The toe of each foot of a gliding toy robot rests on two of these. Driven wheels sit at the heel and also steer, so the toe is dragged sideways in every turn.

- It turns freely on a fixed 3 mm steel pin, whose axis is 8 mm above the floor.
- It stands in a slot of the sole, 7.6 mm wide and 16.4 mm long, between ribs 7.8 mm apart.
- The toy weighs up to 1.3 kg, and on an uneven floor all of that may rest on one roller.
- It travels at 0.17 m/s on wood, tile and laminate, which it must not mark. There will be dust and hair, and nobody will oil it.
- We need 400,000 a year.

Being dragged sideways decides the material. A rubber tread would grip and fight the steering; hard, smooth acetal slips, doesn't mark the floor and runs dry on steel.

The pin's height sets the diameter at 16 mm. The tread is slightly crowned, 8 mm in radius at the middle and 7.8 at the edges before rounding, so it slides over joints in the floor instead of catching with an edge.

It is 7 mm wide, which leaves 0.3 mm on each side in the slot. The bore is 3.2 mm and straight over the whole width, so the roller stays upright. With the full 13 N on one roller the bore sees 13 / (3 x 7) = 0.6 MPa.

A solid disc would shrink unevenly and go out of round. I recess both faces by 2.6 mm, which leaves a rim, a hub and a web, all between 1.4 and 1.8 mm thick. The mould parts in the middle, and the gate is on the web, off the tread and 2.6 mm below the hub's faces, where its scar could rub on the ribs.

The part in build123d (millimetres):

```python
"""Roller."""

import math
from build123d import *

RIB_DRAFT = 0.6
PLAY = 0.2  # on the diameter of a pivot
PIN_D = 3
ROLLER_D = 16
ROLLER_W = 7


def slope(degrees):
    return math.tan(math.radians(degrees))


def outline(corners, inset=0.0):
    """A closed wire through corners (u, v) or (u, v, radius), moved inward by inset."""
    points = [Vector(c[0], c[1]) for c in corners]
    if sum(a.cross(b).Z for a, b in zip(points, points[1:] + points[:1])) < 0:
        return outline(corners[::-1], inset)
    bends = []
    for k, corner in enumerate(corners):
        p = points[k]
        a, b = (points[k - 1] - p).normalized(), (points[(k + 1) % len(points)] - p).normalized()
        half, middle = math.acos(a.dot(b)) / 2, (a + b).normalized()
        convex = 1 if b.cross(a).Z > 0 else -1
        p += middle * (convex * inset / math.sin(half))
        r = max(corner[2] - convex * inset, 0.2) if len(corner) > 2 and corner[2] else 0
        bends.append((p + a * (r / math.tan(half)), p + middle * (r / math.sin(half) - r), p + b * (r / math.tan(half)), r))
    edges = []
    for (start, middle, end, r), after in zip(bends, bends[1:] + bends[:1]):
        edges += [Edge.make_three_point_arc(start, middle, end)] if r else []
        edges.append(Edge.make_line(end, after[0]))
    return Wire(edges)


def bore(u, v, d, mouth, end, at=Plane.XY, lead=0.3, land=3.0):
    """A hole with a lead-in at its mouth. It has its size over the length land at its end."""
    way, sloped = math.copysign(1, end - mouth), max(abs(end - mouth) - land, 0)
    r = d / 2 + sloped * slope(RIB_DRAFT)
    step = [(d / 2, end - way * land)] if land and sloped > 2 * lead else []
    return turned([(0, mouth - way), (r + lead, mouth - way), (r + lead, mouth), (r, mouth + way * lead), *step, (d / 2, end), (0, end)]).moved(at.location * Pos(u, v))


def turned(corners, inset=0.0):
    """The outline (r, z) turned about Z."""
    return Solid.revolve(Face(outline(corners, inset)).moved(Plane.XZ.location), 360, Axis.Z).rotate(Axis.Z, 53)


r = ROLLER_D / 2
with BuildPart() as roller:
    add(turned([(0, 0), (3, 0), (3.1, 2.6), (r - 1.7, 2.6), (r - 1.6, 0), (r - 0.2, 0, 0.7), (r, ROLLER_W / 2, 20), (r - 0.2, ROLLER_W, 0.7), (r - 1.6, ROLLER_W),
                (r - 1.7, ROLLER_W - 2.6), (3.1, ROLLER_W - 2.6), (3, ROLLER_W), (0, ROLLER_W)]))
    add(bore(0, 0, PIN_D + PLAY, 0, ROLLER_W, land=ROLLER_W), mode=Mode.SUBTRACT)

result = roller.part
```
